Three right-angle corners carry the tool axis's drive through a robot wrist. One gear design should serve both sides of every corner. Stations are in mm from the point where the axes cross.

- Ratio 1:1 at each corner, axes at 90°.
- Shafts: 12 mm, from 14 outward, with a 4 mm cross hole at 26.5.
- A bearing's inner ring or similar stop lies at 32, with a chosen shim in front, nominally 0.5 thick, 12 × 18 mm.
- At one place the gear itself must sit in a bearing of 25 mm bore, from 24 to 31.
- Room: 40 mm bore round the teeth. At one place, beyond 19.5, only a 27 mm bore is left.
- 3,000 rpm, 0.88 N m peak.
- Play adds up over the three corners, so keep it small.
- Semi-fluid grease.
- 1,800 a year.

With six in each wrist, a common gear is worth fitting to the tightest place of each kind. The 25 mm hub suits the one bearing that runs on it and still turns freely in the 27 mm bore.

Module 2 with 15 teeth gives 32.3 mm over the tips, inside the 40 mm room. At the inner end about 2.4 mm of steel remains between tooth root and bore, and 1.9 mm at the bore's chamfer. The load is light: 0.88 N m at 13.1 mm mid-face radius is 67 N.

A 4 mm pin crosses hub and shaft at 26.5. It carries 0.88/0.012 = 73 N at each side of the shaft, and needs no keyway in a small bore. A 16 mm nose ends at 31.5 against the shim, which sets the mesh.

I choose 16MnCr5, turned, with milled teeth. After case hardening, bore and hub are ground and the flanks lapped in pairs, to 0.08 mm play a gear.

CAD program (FreeCAD, mm):

```python
"""T mitre gear."""

import math
import FreeCAD as App
import Part
from FreeCAD import Vector

EDGE = 0.5
GRIP = 0.015
MITRE_MODULE = 2
T_MITRE_TEETH = 15
MITRE_TOE = 0.75
BACKLASH = 0.08  # a gear, at the pitch circle; a meshing pair has twice that
T_MITRE_BACK = 32
MITRE_PIN_AT = 26.5
MITRE_PIN = 4
SHIM = 0.5
INPUT_BEARING = (25, 37, 7)


def spun(points):
    """A solid round z through points (radius, z)."""
    corners = [Vector(r, 0, z) for r, z in points]
    return Part.Face(Part.makePolygon(corners + corners[:1])).revolve(Vector(0, 0, 0), Vector(0, 0, 1), 360)


def contour(start, steps, side):
    """Points (radius, z) along turned steps, with the proud edges broken; side is 1 outside and -1 in a bore."""
    points, z = [], start
    for k, (d, end) in enumerate(steps):
        r = d / 2
        before = side * (d - steps[k - 1][0]) if k else 9
        after = side * (d - steps[k + 1][0]) if k + 1 < len(steps) else 9
        points += [(r - side * EDGE, z), (r, z + EDGE)] if before > 3 * EDGE else [(r, z)]
        points += [(r, end - EDGE), (r - side * EDGE, end)] if after > 3 * EDGE else [(r, end)]
        z = end
    return points


def flank(module, pitch_radius, radius):
    """Half the width of an involute tooth gap at a radius, and how far out that point lies."""
    pressure = math.radians(20)
    roll = math.acos(min(1, pitch_radius * math.cos(pressure) / radius))
    angle = (math.pi * module / 2 + BACKLASH) / (2 * pitch_radius) - math.tan(pressure) + pressure + math.tan(roll) - roll
    return radius * math.sin(angle), radius * math.cos(angle)


def mitre_blank(teeth, hub, bore):
    """Outer and inner contour of a stub-tooth mitre gear whose cone has its apex at the origin."""
    r, tip, heel = MITRE_MODULE * teeth / 2, 0.8 * MITRE_MODULE * math.sqrt(0.5), 1.6 * MITRE_MODULE * math.sqrt(0.5)
    toe = MITRE_TOE * (r - tip)
    outside = [(MITRE_TOE * (r + tip), toe), (r + tip, r - tip), (r + tip, r + heel), (hub[0][0] / 2, r + heel), *contour(r + heel, hub, 1)[2:]]
    return outside, contour(toe, bore, -1)


def mitre_gap(teeth, scale):
    """The tooth gap on the back cone, on the +x side, scaled from the apex: two flanks and a round root."""
    cone = MITRE_MODULE * teeth / 2 * math.sqrt(2)
    low, high, root = -1.3, 1.9, -2.25

    def on_cone(u, v):
        return Vector(v * math.sqrt(0.5), -u, cone * math.sqrt(2) - v * math.sqrt(0.5)) * scale

    section = [flank(MITRE_MODULE, cone, cone + h) for h in (low, (low + high) / 2 - 0.3, high)]
    a, b, c = [on_cone(u, v) for u, v in section]
    left_a, left_b, left_c = [on_cone(-u, v) for u, v in section]
    return Part.Wire([
        Part.Arc(a, b, c).toShape(),
        Part.LineSegment(c, left_c).toShape(),
        Part.Arc(left_c, left_b, left_a).toShape(),
        Part.Arc(left_a, on_cone(0, cone + root), a).toShape(),
    ])


def mitre_teeth(teeth, blank):
    outside, inside = blank
    gap = Part.makeLoft([mitre_gap(teeth, k) for k in (0.5, 1.3)], True, True)
    gaps = [gap.rotated(Vector(0, 0, 0), Vector(0, 0, 1), 360 * (k + 0.5) / teeth) for k in range(teeth)]
    return spun(outside + inside[::-1]).cut(gaps)


T_MITRE = mitre_blank(T_MITRE_TEETH, [(INPUT_BEARING[0] + GRIP, T_MITRE_BACK - SHIM - 1), (16, T_MITRE_BACK - SHIM)], [(12, T_MITRE_BACK - SHIM)])

pin_length = INPUT_BEARING[0] + 1
MITRE_PIN_HOLE = Part.makeCylinder(MITRE_PIN / 2, pin_length, Vector(-pin_length / 2, 0, MITRE_PIN_AT), Vector(1, 0, 0))

piece = mitre_teeth(T_MITRE_TEETH, T_MITRE)
piece = piece.cut(MITRE_PIN_HOLE)

result = piece.removeSplitter()
Part.show(result)
```
